This housing sits on the end of a drone's arm, under the motor. It protects a speed controller from rain, cools it in the propeller's wash, and carries the motor. We need 1,200 a year.

Datum: rotor axis, x outward, z up from the deck it stands on. The deck is 44 wide, from x -56 to 44. It has M5 threads under it at x -44 and 21, and a 20 mm lead hole at x 1.

The controller is 60 x 24 x 16, with its plugs at the outer end, 20 mm long, and room for leads to turn beyond them. A 1.5 mm sheet lid closes the top.

The motor's bracket is a channel, 56 wide inside, which comes down over the housing. Its M4 screws enter level from both sides at x -30 and 22, z 7.5. Its back leaves 25.5 above the deck, and presses on two rubber pads, 3.5 high, that stand on the lid at x 26. It brings 133 N of lift and up to 6 N m of torque.

Heat, sealing and motor load all meet here, so I mill the box from solid 6061: one piece, no joints, good conduction.

It runs from x -103 to 55 and is 21 high, so the lid ends at 22.5, under the bracket's back. The inner end narrows from 44 to 37, and the pocket there is 25 wide, a close fit for the controller. Farther out it widens to 32 for plugs and leads.

Four lugs widen the body to 55.9 at the bracket's screws. Their M4 threads are blind, so no water follows them in; lift puts 28 to 38 N on each. Two countersunk M5 screws hold the box down from inside, through a 3.5 floor.

The walls are at least 6 thick before the flutes are cut. That gives room for these, 4 mm drillings whose axes lie just outside the wall, which add cooling surface. They are drilled before the outline is milled. On top a 3.4 x 1 rebate holds a foam gasket, so the lid still seats on metal. Three M3 threads hold the lid's inner end. Its outer end has none: there the bracket presses it down through the two pads, which are 3.5 high in a gap of 3.

The part in CadQuery (millimetres):

```python
"""Controller box."""

import cadquery as cq

SIDES = (1, -1)
PITCH = {3: 0.5, 4: 0.7, 5: 0.8, 6: 1.0, 8: 1.25}  # metric coarse threads
CLEAR = {3: 3.4, 4: 4.5, 5: 5.5}  # their clearance holes
POD_BOLTS = (-44, 21)
POD_LEAD_X, POD_LEAD_D = 1, 20
BOX_FROM, BOX_STEP, BOX_TO, BOX_W, BOX_NOSE_W, BOX_H = -103, -81, 55, 44, 37, 21
BOX_WALL, BOX_END, BOX_FLOOR, BOX_CORNER, POCKET_STEP = 6, 10, 3.5, 3.5, -48
BOX_SINK_D, BOX_LUG_THREAD = 11.3, 7  # for ISO 10642 M5, bedded in sealant; the other threads are blind
BOX_LUGS, BOX_LUG_L, BOX_LUG_Z = (-30, 22), 12, 7.5
FLUTE_D, FLUTE_SINK = 4, 0.5  # cooling flutes in the sides; their axes lie outside the wall
FLUTES = [(x, side * (w / 2 + FLUTE_SINK)) for w, xs in ((BOX_W, (-73, -67, -61, -55, -49, -43, 36, 42, 48)), (BOX_NOSE_W, (-96, -90)))
    for x in xs for side in SIDES]
REBATE_W = 3.4
REBATE_H = 1
LID_THREAD = 6
LID_EDGE = 3.3
LID_SCREWS = [(BOX_FROM + LID_EDGE, 0), *((-58, side * (BOX_W / 2 - LID_EDGE)) for side in SIDES)]  # all clear of the rotor
BRACKET_W = 60
BRACKET_T = 2
BRACKET_PLAY = 0.05
LUG_W = BRACKET_W - 2 * (BRACKET_T + BRACKET_PLAY)


def rounded_polygon(points, radius):
    return cq.Sketch().polygon([*points, points[0]]).vertices().fillet(radius).reset()


def tap(places, m, depth):
    """A blind thread, drilled three pitches deeper."""
    return places.cboreHole(m - PITCH[m], m, depth, depth + 3 * PITCH[m])


def box_points(nose, step, tail, wall=0):
    """The half of the controller box toward +y, in plan, so much inside its sides."""
    return [(nose, BOX_NOSE_W / 2 - wall), (step - 3, BOX_NOSE_W / 2 - wall), (step + 3, BOX_W / 2 - wall), (tail, BOX_W / 2 - wall)]


def mirrored_in_y(points):
    return [*((x, -y) for x, y in points), *reversed(points)]


def box_outline():
    *nose, tail = box_points(BOX_FROM, BOX_STEP, BOX_TO)
    lugs = [(x + dx * BOX_LUG_L / 2, y) for x in BOX_LUGS
        for dx, y in ((-1.8, BOX_W / 2), (-1, LUG_W / 2), (1, LUG_W / 2), (1.8, BOX_W / 2))]
    return rounded_polygon(mirrored_in_y([*nose, *lugs, tail]), BOX_CORNER)


def box_pocket(wider=0):
    points = box_points(BOX_FROM + BOX_END - wider, POCKET_STEP - wider / 3, BOX_TO - BOX_WALL + wider, BOX_WALL - wider)
    return rounded_polygon(mirrored_in_y(points), BOX_CORNER)


floor = cq.Workplane("XY", origin=(0, 0, BOX_FLOOR))
top = cq.Workplane("XY", origin=(0, 0, BOX_H))

box = (
    cq.Workplane("XY")
    .placeSketch(box_outline())
    .extrude(BOX_H)
    .cut(floor.placeSketch(box_pocket()).extrude(BOX_H))
    .cut(top.placeSketch(box_pocket(REBATE_W)).extrude(-REBATE_H))
)
box = (
    box.copyWorkplane(floor)
    .pushPoints([(x, 0) for x in POD_BOLTS])
    .cskHole(CLEAR[5], BOX_SINK_D, 90)
)
box = box.copyWorkplane(top).pushPoints([(POD_LEAD_X, 0)]).hole(POD_LEAD_D)
box = box.copyWorkplane(top).pushPoints(FLUTES).hole(FLUTE_D)
box = tap(box.copyWorkplane(top).pushPoints(LID_SCREWS), 3, LID_THREAD)
for side in SIDES:
    lug_face = cq.Workplane(cq.Plane((0, side * LUG_W / 2, BOX_LUG_Z), (1, 0, 0), (0, side, 0)))
    box = tap(box.copyWorkplane(lug_face).pushPoints([(x, 0) for x in BOX_LUGS]), 4, BOX_LUG_THREAD)

result = box
```
